Large gear of a servo's first reduction, 4.9:1, needed 20,000 times a year.
- Driven by a 10-tooth pinion: module 0.3, 20 degrees, profile shift +0.4, thinned by 0.025, axis 8.85 away. It brings 5.9 mN m at stall, before the mesh's loss.
- It drives a steel pinion through that pinion's shank, 3.03 mm across and 1.2 long. The shank's free end is height 0, and the pinion's teeth form a shoulder at 1.2.
- The driving teeth reach from height -0.9 to 1.4.
- Room: heights -0.2 to 1.6, and a fixed wall 7.85 from the axis.
- Torque to pass on: 26 mN m at stall. Speed about 4,300 rpm, greased.

The ratio asks for 49 teeth. Shifted in by 0.4 to suit the pinion, the wheel is 15.06 over its tips, 0.32 short of the fixed wall.

I make it 1 mm thick. The teeth carry 3.9 N, about 37 MPa at the root, so brass is ample. The blank is turned from bar and hobbed.

It seats against the pinion's shoulder, so the shank stands 0.2 proud underneath and takes the rubbing instead of the wheel. The bore is 3.00, a press of 0.03 on the shank, with a 0.3 lead-in on the side where the pinion enters. Passing 26 mN m at a radius of 1.5 needs 17 N of grip. Each tooth is thinned by 0.025 for backlash.

CAD program (CadQuery, mm):

```python
"""First wheel. z = 0 is its underside, which lies at height 0.2 in the brief."""

from math import acos, cos, pi, radians, sin, tan
import cadquery as cq

STAGE_1 = dict(module=0.3, wheel=49, backlash=0.025)
PRESSURE = 20
SHIFT = 0.4
FACE_1 = 1
LEAD_IN = 0.3
SHANK_D = 3


def turned(profile):
    """An upright solid of revolution from (diameter, z) corners."""
    points = [(d / 2, z) for d, z in profile]
    return cq.Workplane("XZ").polyline(points).close().revolve(360, (0, 0), (0, 1))


def socket(d, mouth, floor, lead=LEAD_IN):
    """A straight seat with a lead-in at its mouth."""
    inward = lead if floor > mouth else -lead
    return turned([(0, mouth), (d + 2 * lead, mouth), (d, mouth + inward), (d, floor), (0, floor)])


def tip_d(module, teeth, shift):
    return module * (teeth + 2 + 2 * shift)


def toothed(module, teeth, shift, backlash):
    """Outline of an involute gear with a tooth on +x."""
    angle = radians(PRESSURE)
    base, tip = module * teeth / 2 * cos(angle), tip_d(module, teeth, shift) / 2
    root = tip - 2.25 * module
    involute = lambda a: tan(a) - a
    polar = lambda r, a: (r * cos(a), r * sin(a))
    half = (pi / 2 + 2 * shift * tan(angle) - backlash / module) / teeth + involute(angle)
    start = max(base, root)
    flank = [(r, half - involute(acos(base / r))) for r in (start + (tip - start) * k / 4 for k in range(5))]
    pitch, foot, crest = 2 * pi / teeth, flank[0][1], flank[-1][1]

    outline = cq.Workplane("XY").moveTo(*polar(root, -foot))
    for k in range(teeth):
        mid = k * pitch
        if root < base:
            outline = outline.lineTo(*polar(base, mid - foot))
        outline = (
            outline.spline([polar(r, mid - a) for r, a in flank[1:]], includeCurrent=True)
            .threePointArc(polar(tip, mid), polar(tip, mid + crest))
            .spline([polar(r, mid + a) for r, a in flank[-2::-1]], includeCurrent=True)
        )
        if root < base:
            outline = outline.lineTo(*polar(root, mid + foot))
        outline = outline.threePointArc(polar(root, mid + pitch / 2), polar(root, mid + pitch - foot))
    return outline.close()


stage = STAGE_1
face = FACE_1
bore = SHANK_D

result = (
    toothed(stage["module"], stage["wheel"], -SHIFT, stage["backlash"])
    .extrude(face)
    .cut(socket(bore, face, 0))
)
```
